- A lever in a rover's side pod that shares load between the middle and rear wheels.
- Datum: its pivot axis, at the frame pad it turns against.
- Pivot: a fixed 10 mm hardened pin that stands 16 mm out of the pad, with a washer on its end.
- Links 7.8 mm thick, on the side away from the pad, pivot on M6 shoulder screws 115 mm to one side and 62 mm to the other, in line.
- It rocks −10 to +13°. Two fixed 10 mm stop pins, 80 mm along the long arm, will be placed to suit its width.
- Worst bending: the rear link pulls with 1.15 kN across the short end, and a stop answers with 0.89 kN.
- A sensor in the frame reads a 6 × 3 mm magnet 35 mm along the long arm.
- No grease; vacuum, −40 to +60 °C. Four a year.

Bending beside the pivot decides the section. With the stop pushing 0.89 kN at 80 mm, the neck next to the hub sees about 65 N m. A bar 17 mm wide and 10 mm thick has a section modulus of 482 mm³, so the stress is about 135 MPa. That is well within 7075-T6, from which the beam is milled.

The hub is 20 mm across and 15.8 mm long, which leaves 0.2 mm of end play on the pin. It rises between the links and makes room for a dry PTFE-lined bush in its 12 mm bore. The bush carries both forces, 2.0 kN, at about 14 MPa on 10 × 15 mm. Fillets of 8 mm ease the step from arm to hub.

Both ends are rounded to the bar's width and threaded M6 through the full 10 mm. The magnet sits in a 3 mm deep pocket on the pad's side.

The part in CadQuery (millimetres):

```python
"""Balance beam. z = 0 lies against the frame; the hub stands up between the links."""

import cadquery as cq

CRANK_T = 10
EYE_R = 8.5
BEAM_ARMS = (115, 62)
BEAM_HUB = 10
HUB_LENGTH = 15.8
HUB_BUSH = (10, 12, 15)
BEAM_MAGNET = 35


def lever(a, b):
    return (
        cq.Workplane("XY")
        .pushPoints([((b - a) / 2, 0)])
        .slot2D(a + b + 2 * EYE_R, 2 * EYE_R)
        .extrude(CRANK_T)
        .union(cq.Workplane("XY").circle(BEAM_HUB).extrude(CRANK_T))
        .edges("|Z")
        .edges(cq.selectors.BoxSelector((-BEAM_HUB, -BEAM_HUB, -1), (BEAM_HUB, BEAM_HUB, CRANK_T + 1)))
        .fillet(8)
    )


MAGNET = (6, 3)

hub = cq.Workplane("XY").workplane(offset=CRANK_T).circle(BEAM_HUB).extrude(HUB_LENGTH - CRANK_T)

beam = (
    lever(*BEAM_ARMS)
    .union(hub)
    .pushPoints([(0, 0)])
    .circle(HUB_BUSH[1] / 2)
    .cutBlind(HUB_LENGTH)
    .pushPoints([(-BEAM_ARMS[0], 0), (BEAM_ARMS[1], 0)])
    .circle(6 / 2)
    .cutBlind(CRANK_T)
    .pushPoints([(-BEAM_MAGNET, 0)])
    .circle((MAGNET[0] + 0.1) / 2)
    .cutBlind(MAGNET[1])
)

result = beam
```
